A motor's optical sensor is built up on this carrier, which is turned slightly to match the winding and then clamped. Datum: its seat on the motor, z rearward; angles from +x, seen from the rear.

- Motor: pilot 30 x 2.5; two M2.5 screws at 44° and 224° on a 45 circle. Trim 4° either way.
- Lower board, 1.6 thick, lies on the carrier: M2 x 5 screws at ±24.5° on the 45 circle; 2 mm dowels, 5 long and 1.5 proud, at (15.5, ±8.2), within 0.03. Solder tails stand 0.7 below it at x = 22.2, y up to ±5.7.
- Dust ring: M2 at 135° and 315° on the 45 circle; 1.9 pegs at 155° and 265° on a 43 circle.
- Upper board: 12 above the lower board's underside; M2 at 66°, 180° and 294° on the 45 circle.
- Lead wires, together about 6 wide, pass at +y, beyond radius 21.5.
- Free circle 53; 85 °C; 20,000 a year.

Lower board and dust ring are placed from the pilot, so the 30 mm bore is finished to H6 and the dowel and peg holes are reamed from it. The body is an A380 die casting, because the three pillars for the upper board then come with the plate. They are 12 high and 4.4 across at the top, with 1.5° of draft.

The plate is 51 across and 4 thick. That covers the 2.5 pilot, grips 3.5 of each dowel and gives the M2 screws 3.4 of thread.

Two slots, 2.9 wide, let the M2.5 clamp screws swing 4° either way about the pilot. The plate is cut away in two places: a 14 wide window under the solder tails, which would otherwise short on the metal, and a 9 wide one for the lead's wires. A flat 23.5 from the axis gives the lead more room on that side. The underside is faced after casting so that the carrier sits square.

The model, in OpenSCAD:

```openscad
// Encoder base. Turns on the motor's pilot, within its two slots, to trim the phase that the motor's other parts have set to within 3 degrees.

$fn = 96;
eps = 0.01;

DRAFT = 1.5;  // outer walls of the castings
CORE_DRAFT = 3;  // cored pockets of the castings
LEAD_IN = 0.3;
DOWEL_D = 2;
PITCH = [[2, 0.4], [2.5, 0.45], [3, 0.5]];  // metric coarse threads
SEAT_PILOT_D = 30;
BASE_D = 51;
BASE_T = 4;
BASE_FLAT = 23.5;
ENCODER_PCD = 45;  // all screws of the encoder stand on this circle
CLAMP_ANGLES = [44, 224];
CLAMP_SLOT_W = 2.9;
CLAMP_SWING = 4;
PILLAR_ANGLES = [66, 180, 294];
PILLAR_D = 4.4;
PILLAR_H = 12;
PILLAR_THREAD = 4.6;
CORE_WINDOW_W = 9;  // room for the lead's cores to turn
CORE_WINDOW_FROM = 21.5;
RING_EAR_ANGLES = [135, 315];
RING_PEG_PCD = 43;
RING_PEG_ANGLES = [155, 265];
DETECTOR_SCREW_ANGLES = [-24.5, 24.5];
DETECTOR_DOWELS = [[15.5, -8.2], [15.5, 8.2]];
LINK_WINDOW_W = 14;
LINK_WINDOW_FROM = 20.5;

function polar(radius, angle) = [radius * cos(angle), radius * sin(angle)];
function lean(height, angle) = height * tan(angle);

RING_PEGS = [for (angle = RING_PEG_ANGLES) polar(RING_PEG_PCD / 2, angle)];
PILLARS = [for (angle = PILLAR_ANGLES) polar(ENCODER_PCD / 2, angle)];
RING_SCREWS = [for (angle = RING_EAR_ANGLES) polar(ENCODER_PCD / 2, angle)];
DETECTOR_SCREWS = [for (angle = DETECTOR_SCREW_ANGLES) polar(ENCODER_PCD / 2, angle)];

// A round cutter through the plate, of radius r at z = 0; it widens upward by the angle.
module drafted_pin(r, angle) {
    translate([0, 0, -eps])
        cylinder(r1 = r - lean(eps, angle), r2 = r + lean(BASE_T + eps, angle), h = BASE_T + 2 * eps);
}

// A rounded window through the plate, size given at z = 0.
module window(length, width, r) {
    hull()
        for (x = [-1, 1], y = [-1, 1])
            translate([x * (length / 2 - r), y * (width / 2 - r)])
                drafted_pin(r, DRAFT);
}

// A blind thread below z = 0, with its core hole three pitches deeper.
module tap_hole(d, depth) {
    pitch = lookup(d, PITCH);
    core = d - pitch;
    drilled = depth + 3 * pitch;
    rotate_extrude()
        polygon([
            [0, eps], [d / 2, eps], [d / 2, -depth], [core / 2, -depth],
            [core / 2, -drilled], [0, -drilled - lean(core / 2, 20)]
        ]);
}

// A drafted disc with a flat toward +y.
module flatted(d, flat) {
    difference() {
        cylinder(r1 = d / 2, r2 = d / 2 - lean(BASE_T, DRAFT), h = BASE_T, $fn = 240);
        rotate([90, 0, 90])
            linear_extrude(d, center = true)
                polygon([
                    [flat + lean(eps, DRAFT), -eps], [flat + d / 2, -eps],
                    [flat + d / 2, BASE_T + eps], [flat - lean(BASE_T + eps, DRAFT), BASE_T + eps]
                ]);
    }
}

// Slots of the given width at the top of the plate, wider below.
module clamp_slots(width) {
    for (angle = CLAMP_ANGLES)
        rotate(angle)
            hull()
                for (side = [-1, 1])
                    translate([ENCODER_PCD / 2, side * lean(ENCODER_PCD / 2, CLAMP_SWING)])
                        drafted_pin(width / 2 + lean(BASE_T, CORE_DRAFT), -CORE_DRAFT);
}

module plate() {
    difference() {
        flatted(BASE_D, BASE_FLAT);
        translate([0, CORE_WINDOW_FROM + 5])
            window(CORE_WINDOW_W, 10, 1.5);
        translate([LINK_WINDOW_FROM + 5, 0])
            window(10, LINK_WINDOW_W, 1.5);
        clamp_slots(CLAMP_SLOT_W);
    }
}

module pilot_bore() {
    r = SEAT_PILOT_D / 2;
    c = LEAD_IN;
    rotate_extrude($fn = 192)
        polygon([
            [0, -eps], [r + c + eps, -eps], [r, c],
            [r, BASE_T + eps], [0, BASE_T + eps]
        ]);
}

module through_hole(d) {
    translate([0, 0, -eps])
        cylinder(d = d, h = BASE_T + 2 * eps);
}

module base() {
    difference() {
        union() {
            plate();
            for (p = PILLARS)
                translate([p.x, p.y, BASE_T - eps])
                    cylinder(r1 = PILLAR_D / 2 + lean(PILLAR_H + eps, DRAFT), r2 = PILLAR_D / 2, h = PILLAR_H + eps);
        }
        pilot_bore();
        for (p = concat(RING_SCREWS, DETECTOR_SCREWS))
            translate(p)
                through_hole(2);
        for (p = concat(DETECTOR_DOWELS, RING_PEGS))
            translate(p)
                through_hole(DOWEL_D);
        for (p = PILLARS)
            translate([p.x, p.y, BASE_T + PILLAR_H])
                tap_hole(2, PILLAR_THREAD);
    }
}

base();
```
